- Joins two flexible copper braids to the load bar of one breaker pole. The braids are welded to it on the bench; it is attached to the bar later, from the front.
- Current: 250 A continuous, 125 A from each braid.
- Datum: the bar's front face, midway between its two screw holes.
- Bar: 25 mm wide, 5 mm thick, ending 8 mm above the datum. M5 screws pass through it 4.9 mm to each side.
- Braid ends: pressed flat, 4 mm thick, one on each side of the bar, centred 7 mm behind its front face. Welding electrodes must reach them from both sides.
- Room: the nearest side wall is 23 mm from the centre, the floor 21 mm behind the datum.
- Indoors, inside a closed case.
- 18,000 a year.

The braid ends lie beside the bar and behind its face, while the screws come from the front. A U-shaped strip joins the two: a flat web on the bar and a wing down each side.

The wings are 36 mm apart inside. With a 4 mm braid end against each, 1.5 mm remains to the 25 mm bar. They reach 17 mm back, which leaves 4 mm to the floor, and their outer faces are free for the electrodes.

I use copper 3 mm thick and 14 mm wide. Each wing carries 125 / (14 x 3) = 3.0 A/mm². The outside width is 42 mm, which keeps 2 mm to the nearest wall.

The piece is blanked and pierced flat, then both wings are bent on an inside radius of 3 mm, one thickness, so that the copper does not crack. Two screws stop the pad from turning when the braids pull. Silver plating keeps the resistance of the clamped face low.

The part in CadQuery (millimetres):

```python
"""Braid pad. The braids are welded to its wings; it is screwed to the load bar later.

The brief's datum is at (0, 144, 0); y points up and z to the front.
"""

import cadquery as cq

SIDES = (-1, 1)
SCREW_HOLE = 5.3
BAR_Y = 116
NECK_HALF = 12.5
BRAID_PAD, BRAID_PAD_T, BRAID_PAD_Z = (2 * NECK_HALF, 14), 3, 144
PAD_HOLES = [(s * 4.9, BRAID_PAD_Z) for s in SIDES]
PAD_WING_X, PAD_WING_END, PAD_CORNER = 18, 133, 2  # the pad straddles the load bar, and a braid is welded inside each wing


t, end = BRAID_PAD_T, BAR_Y - PAD_WING_END
base = cq.Workplane("XY", origin=(0, BRAID_PAD_Z, end))
channel = (
    base.box(2 * PAD_WING_X, BRAID_PAD[1], -end, centered=(True, True, False))
    .edges("|Y and >Z")
    .fillet(t)
)
pad = (
    base.box(2 * (PAD_WING_X + t), BRAID_PAD[1], t - end, centered=(True, True, False))
    .edges("|Y and >Z")
    .fillet(2 * t)
    .cut(channel)
    .faces("<Z")
    .edges("|X")
    .fillet(PAD_CORNER)
    .faces(">Z")
    .workplane(origin=(0, 0, 0))
    .pushPoints(PAD_HOLES)
    .hole(SCREW_HOLE)
)

result = pad
```
